The moving bridge of a placement machine rides on two rails. This piece joins its beam to the left rail's two guide blocks and to the drive. Datum: rail centreline, X screw's plane, top of the blocks; x right, y back, in mm.

- Blocks, 44 wide: M5 at x ±16; y -34, 2, 44, 80. Their inner sides (x 22) set the bridge square.
- Beam on top, x 22 to 78, y -15 to 85: M5 at (35, 30), (35, 56), (65, 43); 6 mm dowels at (50, -5), (50, 75).
- Drive nut's bracket below: M5 at (34, -22), (54, -22). It pushes with up to 560 N, 69 below the datum.
- X motor's riser, over the beam: M5 from below at (68, -3), (68, 14).
- Cable chain: M4 at (-74, 33), (-42, 33).
- Circuit board: M3 at (-2, -40), (54, -40). Earth: M4 at (0, 23).
- 200 a year.

Blocks, beam and drive all meet here, so their holes should come from one setting. A flat plate of 6061-T6, milled and anodised, allows that. The anodic coat insulates, so the earth hole's thread and a 10 mm circle round it on the top are masked first and stay bare.

The drive's push, 560 N x 69 mm = 38.6 N m, twists the plate between bracket and blocks. Spread over the plate's 146 mm, that is about 8 MPa of shear at 10 mm thick; next to the bracket it is several times more, still far below the metal's yield of about 275 MPa. The same thickness gives full threads for the beam's M5 screws.

Screws alone would let the bridge settle askew. Two press-fit holes at x 24 therefore hold 4 mm pins that lie against the blocks' inner sides, 78 mm apart. Two more hold the beam's dowels.

The bracket's screw heads are sunk 5.5 mm, just below the top. Only a narrow wing, 36 mm wide, reaches out to the cable chain, which saves moving mass.

The model, in build123d:

```python
"""Left end plate. Here x counts from the machine's middle, 390 mm right of the rail's centreline; y and z are as in the brief."""

from build123d import *

UP = (0, 0, 1)
RIGHT = (1, 0, 0)
BACK = (0, 1, 0)
SIDES = (-1, 1)
CUT = Mode.SUBTRACT
CLEAR = {2: 2.4, 3: 3.4, 4: 4.5, 5: 5.5, 6: 6.6, 8: 9.0}
COUNTERBORE = {3: 6.5, 4: 8.0, 5: 10.0}
LEAD_IN = 0.4
DOWEL_FIT = 0.02
BEAM_X = 390
BEAM_W = 40
BEAM_INNER = BEAM_X - BEAM_W / 2
BOARD_EDGE = 5
BLOCK_W = 44
BLOCK_HOLES = (36, 32)
AXIS_H = 24
Y_SCREW_X = -BEAM_INNER + AXIS_H
BRIDGE_Y = 650
Y_BLOCKS = (-16, 62)
END_T = 10
END_Y0 = -54
END_Y1 = 92
LEFT_END_X = -312
END_X = 412
WING_X, WING_Y0, WING_Y1 = -474, 14, 50
CROSS_SCREWS = [(-355, 30), (-355, 56), (-325, 43), (356, 36), (356, 72)]
RISER_SCREWS = [(x, y) for x in (-322, -292) for y in (-3, 14)]
BLOCK_PIN_Y, CROSS_DOWELS = (2, 80), [(-340, -5), (-340, 75), (358, 54)]  # pins against the left blocks and dowels in the beam hold X square to Y
BRIDGE_BOND = (-BEAM_X, sum(Y_BLOCKS) / 2)
NUT_BRACKET_Y = -34
NUT_BRACKET_T = 24
NUT_BRACKET_SCREW = 10
JUNCTION_AT = (-364, -40)
JUNCTION = (76, 28)
CHAIN_SCREW = (15, 16)
Y_CHAIN_X = -448
Y_CHAIN_MOVING = 668


def facing(at, way):
    """A place on a face; its z points out of the face."""
    return Location(Plane(at, x_dir=BACK if way[0] else RIGHT, z_dir=way))


def grid(a, b):
    """The four corners of a centred rectangle."""
    return [(s * a / 2, t * b / 2) for s in SIDES for t in SIDES]


def holes(d, spots, way, depth, lead_in=0):
    with Locations(*[facing(p, way) for p in spots]):
        Cylinder(d / 2, depth, align=(Align.CENTER, Align.CENTER, Align.MAX), mode=CUT)
        if lead_in:
            Cone(d / 2, d / 2 + lead_in, lead_in, align=(Align.CENTER, Align.CENTER, Align.MAX), mode=CUT)


def counterbored(m, spots, way, depth, sunk):
    holes(CLEAR[m], spots, way, depth)
    holes(COUNTERBORE[m], spots, way, sunk)


def outline(plane, corners):
    """A sketch through corners (u, v), or (u, v, radius) where they are rounded."""
    with BuildSketch() as shape:
        Polygon(*[c[:2] for c in corners], align=None)
        for u, v, radius in (c for c in corners if len(c) == 3):
            fillet(shape.vertices().sort_by_distance((u, v, 0))[0], radius)
    return plane * shape.sketch


def prism(axis, corners, a, b, mode=Mode.ADD):
    """An outline in the two other coordinates, extruded along the axis from a to b."""
    plane, way = {"X": (Plane.YZ.offset(a), RIGHT), "Y": (Plane.XZ.offset(-a), BACK), "Z": (Plane.XY.offset(a), UP)}[axis]
    extrude(outline(plane, corners), b - a, dir=way, mode=mode)


def moved(spots, at, *z):
    return [(at[0] + x, at[1] + y, *z) for x, y in spots]


BLOCK_SCREWS = {s: [(s * BEAM_X + x, at + y) for at in Y_BLOCKS for y, x in grid(*BLOCK_HOLES)] for s in SIDES}
BLOCK_PINS = [(BLOCK_W / 2 + 2 - BEAM_X, y) for y in BLOCK_PIN_Y]
NUT_BRACKET_SCREWS = [(Y_SCREW_X + s * NUT_BRACKET_SCREW, NUT_BRACKET_Y + NUT_BRACKET_T / 2) for s in SIDES]
JUNCTION_HOLES = [(s * (JUNCTION[0] / 2 - 2 * BOARD_EDGE), 0) for s in SIDES]
Y_CHAIN_MOVING_SCREWS = [(Y_CHAIN_X + s * CHAIN_SCREW[1], Y_CHAIN_MOVING + CHAIN_SCREW[0] - BRIDGE_Y) for s in SIDES]

with BuildPart() as plate:
    prism("Z", [(LEFT_END_X, END_Y0, 3), (LEFT_END_X, END_Y1, 3), (-END_X, END_Y1, 3), (-END_X, WING_Y1, 8), (WING_X, WING_Y1, 3), (WING_X, WING_Y0, 3), (-END_X, WING_Y0, 8), (-END_X, END_Y0, 3)], 0, END_T)
    holes(CLEAR[5], moved(BLOCK_SCREWS[-1] + [p for p in RISER_SCREWS if p[0] < LEFT_END_X], (0, 0), END_T), UP, END_T)
    counterbored(5, moved(NUT_BRACKET_SCREWS, (0, 0), END_T), UP, END_T, 5.5)
    holes(5, [(x, y, END_T) for x, y in CROSS_SCREWS if x < 0], UP, END_T)
    holes(6 - DOWEL_FIT, [(x, y, END_T) for x, y in CROSS_DOWELS if x < 0], UP, END_T, LEAD_IN)
    holes(4 - DOWEL_FIT, moved(BLOCK_PINS, (0, 0), END_T), UP, END_T, LEAD_IN)
    holes(4, moved(Y_CHAIN_MOVING_SCREWS + [BRIDGE_BOND], (0, 0), END_T), UP, END_T)
    holes(3, moved(JUNCTION_HOLES, JUNCTION_AT, END_T), UP, END_T)

result = plate.part
```
